- Rear half of a corded, two-button hand control for a server lifter. It is held in the palm and parked in a steel holder.
- Datum: the parting plane with the front half, and the cord's end of the housing (y = 0).
- Front half: 48 × 150 mm at the parting, corners of 10 mm radius, with screw posts on the centreline at y = 25 and y = 137. They take 2.9 × 13 mm tapping screws from behind and need 10 mm of them.
- Buttons: their contacts reach 11 mm past the parting into this half.
- Cord: leaves through the end wall, in a rubber bush with an 8 mm neck centred on the parting.
- Holder: 50 mm wide inside, with room for 17 mm behind the parting.
- Knocks and drops onto a hard floor; 24 V inside.
- 500 a year.

It needs a smooth outside for the hand and posts and a cord opening inside, all in an insulating material. Injection-moulded ABS gives these in one shot and stands knocks well.

The depth is 16 mm. With 2.5 mm walls that leaves 13.5 mm inside, 2.5 mm more than the contacts need, and still fits the holder. The outer edge is rounded at 6 mm for the palm. The sides have 1.5° of draft so that the part leaves its mould.

Two posts, 10 mm thick, meet those of the front half. Each is hollow from behind, so the screw's head sits 3 mm from the parting. The 13 mm screw then has its 10 mm in the front half, and no head touches the hand. The through holes are 3.2 mm.

Half of the cord's 8 mm opening lies in this part's end wall. The bush is laid in and trapped as the halves close.

The part in CadQuery (millimetres):

```python
"""Control back."""

import cadquery as cq

WALL, DRAFT = 2.5, 1.5  # of all mouldings
CONTROL_W = 48
CONTROL_L = 150
CONTROL_R = 10
BACK_H = 16
BOSS_Y = (25, 137)


def shell_body(h, inset=0):
    """Half of the hand control as a solid, or the room in it, from the parting upward."""
    outline = (
        cq.Sketch()
        .rect(CONTROL_W - 2 * inset, CONTROL_L - 2 * inset)
        .vertices()
        .fillet(CONTROL_R - inset)
    )
    return (
        cq.Workplane("XY", origin=(0, CONTROL_L / 2, 0))
        .placeSketch(outline)
        .extrude(h - inset, taper=DRAFT)
        .faces(">Z")
        .edges()
        .fillet(6 - inset)
    )


def cones(r1, r2, h, z=0):
    cone = cq.Solid.makeCone(r1, r2, h)
    return (
        cq.Workplane("XY")
        .pushPoints([(0, y, z) for y in BOSS_Y])
        .eachpoint(lambda loc: cone.moved(loc))
    )


def shell(h, boss_d):
    return (
        shell_body(h)
        .cut(shell_body(h, WALL))
        .union(cones(boss_d / 2, boss_d / 2 + 0.3, h - 1))
        .edges()
        .filter(lambda e: e.IsClosed() and abs(e.Center().z - h + WALL) < 0.01)
        .fillet(0.7)
        .cut(cq.Workplane("XZ").circle(4).extrude(-4))  # the cord's bush
    )


def screw_wells():
    return cones(3.1, 3.4, BACK_H - 2, z=3)


back = (
    shell(BACK_H, 10)
    .cut(screw_wells())
    .cut(cq.Workplane("XY").pushPoints([(0, y) for y in BOSS_Y]).circle(1.6).extrude(BACK_H))
)

result = back
```
